- Strengthens a drone's rear wing spar from within, where bending outgrows the spar's own wall.
- Datum: the aircraft's middle plane; y runs outboard along the spar.
- Spar: aluminium tube, 22 mm outside, 20.2 mm bore, from y 2 to y 1,150. Section modulus 302 mm³, strength 570 MPa.
- Bending at breaking load, for the spar and all that is in it: 400 N m at y 160, 294 at y 350, 167 at y 642.
- A second tube, 18 mm outside, will be bonded inside this piece from y 110 to y 350. Together they take the root's peak.
- Wing mass is tight.
- 120 a year.

At y 350 the bare spar would see 294,000 / 302 = 973 MPa. At y 642 it sees 553 MPa, just under its strength. The liner therefore has to reach about y 642, and no further.

A 20 mm tube fits the spar's bore with 0.1 mm all round for epoxy. A wall of 0.9 mm raises the modulus to 527 mm³, which gives 558 MPa at y 350, where the inner tube has ended. The same wall leaves an 18.2 mm bore, so the 18 mm tube fits with an equal bond line.

It is 640 mm long and lies flush with the spar's inner end, which makes it easy to place. A thicker spar wall over the whole 1,148 mm would add metal where nothing asks for it.

The material is 7075-T6, cut to length and anodised, with 0.5 mm outside chamfers so that it enters without scraping off the glue.

The part in build123d (millimetres):

```python
"""Rear spar liner. z runs outboard along the spar, from the liner's inner end at y 2."""

from build123d import *

LEAD_IN = 0.5
SPAR_LINER = (20, 0.9, 640)


def make_tube(diameter, wall, length):
    with BuildPart() as tube:
        with BuildSketch():
            Circle(diameter / 2)
            Circle(diameter / 2 - wall, mode=Mode.SUBTRACT)
        extrude(amount=length)
    return tube.part


def make_chamfered_tube(diameter, wall, length):
    with BuildPart() as tube:
        add(make_tube(diameter, wall, length))
        chamfer(tube.edges().filter_by(GeomType.CIRCLE).sort_by(SortBy.RADIUS)[2:], LEAD_IN)
    return tube.part


result = make_chamfered_tube(*SPAR_LINER)
```
